This rocking arm of an indoor robot joins a drive wheel to the castor ahead of it; 4,800 are needed a year. Measured from the floor under the drive axle, the motor's fixed 16 mm axle lies 82.5 mm up, with flats 14 mm apart facing up and down, and a steel plate clamps it from below with four M5 screws, 18 mm apart across and 30 mm along; a 12 mm pivot pin, which must turn with the arm, lies 62 mm ahead and 124 mm up between bush flanges 30.6 mm apart; the castor's M10 × 15 stem enters from below, 134 mm ahead and 96 mm up. The arm rocks 8.5 degrees each way until it meets 30 mm rubber buffers, whose faces lie 144 mm up, 3 mm behind the axle and 127 mm ahead. When its front end rises, its top face first meets a spring-loaded cup, 25 mm across, which hangs 134 mm up and 98.5 mm ahead and pushes back with 84 N or more. On level floor the arm carries 430 N at the pin, 236 N at a tyre 67 mm outboard and 20 N m of motor torque.

The interfaces fix the shape more than the stress does, so this is one block of 6061-T6, sawn from bar and milled.

- **Width:** 30 mm, which leaves 0.6 mm of play between the bush flanges.
- **Axle slot:** 16.1 mm wide and open below. It is 13.5 mm deep against flats 14 mm apart, so the clamp plate squeezes the axle before it meets the arm.
- **Top face:** 132 mm up. The buffers' far edges lie 80 mm from the pin, and 80 × tan 8.5° = 12 mm, just the gap to their faces.
- **Tower:** 40 mm long and up to 146 mm. It leaves 16 mm of metal over the pin's bore, enough for an M6 × 12 set screw that makes the pin turn with the arm.
- **Front end:** its underside steps up to 96 mm as the castor's seat, with an M10 thread 18 mm deep.

The part in FreeCAD (millimetres):

```python
"""Wheel carrier."""

import FreeCAD as App
import Part
from FreeCAD import Vector

SIDES = (-1, 1)  # left, right
WHEEL_D = 165
AXLE_Z = WHEEL_D / 2
AXLE_D, AXLE_FLATS = 16, 14
CASTOR_H = 96
CASTORS = ((-112, 134, -90), (112, 134, -90), (-114, -150, 180), (114, -150, 180))  # x, y, the way that the wheels trail
FRONT_CASTORS = [c[:2] for c in CASTORS[:2]]
STEM_THREAD = 18
CARRIER_W = 30
CARRIER_Y = (-38, 149)
CARRIER_Z = (76, 132)
CARRIER_STEP = 105
TOWER_L, TOWER_TOP = 40, 146  # it carries the pivot
ROCKER_Y = 62
ROCKER_Z = 124
ROCKER_PIN = (12, 50)
SET_SCREW = (6, 12)
CLAMP_SCREWS = (18, 30)
CLAMP_THREAD = 12
LOCATING = 0.03


def block(x, y, z):
    return Part.makeBox(x[1] - x[0], y[1] - y[0], z[1] - z[0], Vector(x[0], y[0], z[0]))


def grid(pitch, centre=(0, 0)):
    return [(centre[0] + s * pitch[0] / 2, centre[1] + k * pitch[1] / 2) for s in SIDES for k in SIDES]


BREAK = 0.5  # lead-in chamfer
PITCH = {3: 0.5, 4: 0.7, 5: 0.8, 6: 1, 8: 1.25, 10: 1.5}
TAP_DRILL = {3: 2.5, 4: 3.3, 5: 4.2, 6: 5, 8: 6.8, 10: 8.5}


def tapped(at, way, thread, depth):
    """A blind thread and the drilled hole under it."""
    hole = Part.makeCylinder(thread / 2, depth, at, way)
    return hole.fuse(Part.makeCylinder(TAP_DRILL[thread] / 2, depth + 4 * PITCH[thread], at, way))


AXLE_SLOT = (AXLE_D + 0.1, AXLE_Z + AXLE_FLATS / 2 - CARRIER_Z[0])  # half a millimetre shallower than the flats, so that the clamp squeezes

across = (-CARRIER_W / 2, CARRIER_W / 2)
up = Vector(0, 0, 1)

carrier = block(across, CARRIER_Y, CARRIER_Z)
carrier = carrier.fuse(block(across, (ROCKER_Y - TOWER_L / 2, ROCKER_Y + TOWER_L / 2), (CARRIER_Z[1], TOWER_TOP)))
carrier = carrier.cut(block(across, (CARRIER_STEP, CARRIER_Y[1]), (CARRIER_Z[0], CASTOR_H)))
carrier = carrier.cut(block(across, (-AXLE_SLOT[0] / 2, AXLE_SLOT[0] / 2), (CARRIER_Z[0], CARRIER_Z[0] + AXLE_SLOT[1])))
carrier = carrier.removeSplitter()

# F7 for the ISO 2338 pin
carrier = carrier.cut(Part.makeCylinder((ROCKER_PIN[0] + LOCATING) / 2, CARRIER_W + 2, Vector(across[0] - 1, ROCKER_Y, ROCKER_Z), Vector(1, 0, 0)))
carrier = carrier.makeChamfer(BREAK, [e for e in carrier.Edges if isinstance(e.Curve, Part.Circle)])

holes = [tapped(Vector(x, y, CARRIER_Z[0]), up, 5, CLAMP_THREAD) for x, y in grid(CLAMP_SCREWS)]
holes.append(tapped(Vector(0, FRONT_CASTORS[0][1], CASTOR_H), up, 10, STEM_THREAD))
holes.append(Part.makeCylinder(SET_SCREW[0] / 2, TOWER_TOP - ROCKER_Z, Vector(0, ROCKER_Y, ROCKER_Z), up))
for hole in holes:
    carrier = carrier.cut(hole)

result = carrier
Part.show(result)
```
